- Needed: the curved wall of a cover that closes the open end of a robot's beam, a box section 180 wide and 100 high. Each robot has a cover at both ends, so 400 a year.
- Datum: middle of the beam's end face, x outward, z up.
- Two flat side sheets close the cover left and right. Their inner faces are 182 apart, as 1 mm washers tacked inside them bear on the beam's sides. Their outer ends are half-rounds of radius 52.5 about x = 1, z = 0, and their lower edges end at x = −41.
- On top of the beam a steel stop ends at x = −9, and a tensioning stud at x = −12. The wall must stay clear of both.
- It carries no load beyond a knock or a hand.
- Visible, in a dusty hall; sharp ends of the beam must be covered.

The wall only has to follow the side sheets' rim, and 400 a year don't justify a moulding tool. A strip of 1.5 mm DC01, laser-cut and rolled, is enough, and it welds to the side sheets before both are powder coated.

The strip is 182 wide, so it fits between the side sheets and carries them on its ends. It is rolled to an outside radius of 52.5, flush with their rim. Its inside radius of 51 leaves 1 mm over and under the 100 mm beam, so the strip slides on without scraping the paint.

The two straight ends differ. On top the strip runs back only 9 mm from the curve's centre, to x = −8, which leaves 1 mm to the stop. Below nothing is in the way, so it runs back 42 mm, to the end of the side sheets' lower edge.

CAD program (build123d, mm):

```python
"""Cap band. Its origin is the curve's centre, at x = 1, z = 0 from the beam's end face; here x points outward, y up and z across the beam."""

from build123d import *

WASHERS = {5: (10, 5.3, 1), 8: (16, 8.4, 1.6), 10: (20, 10.5, 2)}
SHEET = 1.5
COVER_PLAY = WASHERS[5][2]
DEPTH = 180
CAP_R = 52.5
CAP_HEEL = -42
CAP_LIP = -9


def pair(apart, middle=0):
    return (middle - apart / 2, middle + apart / 2)


CUT = Mode.SUBTRACT


def span(size):
    return sorted(size) if isinstance(size, (tuple, list)) else pair(size)


def outline(corners, mode=Mode.ADD):
    """A polygon in the open sketch; a third number rounds that corner."""
    face = Face(Wire.make_polygon([c[:2] for c in corners]))
    for x, y, radius in (c for c in corners if len(c) > 2 and c[2]):
        face = face.fillet_2d(radius, [face.vertices().sort_by_distance((x, y, 0))[0]])
    add(face, mode=mode)


def window(x, y, radius=0, mode=Mode.ADD):
    (x0, x1), (y0, y1) = span(x), span(y)
    outline([(x0, y0, radius), (x1, y0, radius), (x1, y1, radius), (x0, y1, radius)], mode)


with BuildPart() as band:
    with BuildSketch():
        for radius, mode in ((CAP_R, Mode.ADD), (CAP_R - SHEET, CUT)):
            Circle(radius, mode=mode)
            window((-CAP_R, 0), 2 * radius, mode=mode)
        window((-CAP_R, CAP_LIP), (0, CAP_R), mode=CUT)
        window((-CAP_R, CAP_HEEL), (-CAP_R, 0), mode=CUT)
    extrude(amount=DEPTH / 2 + COVER_PLAY, both=True)

result = band.part
```
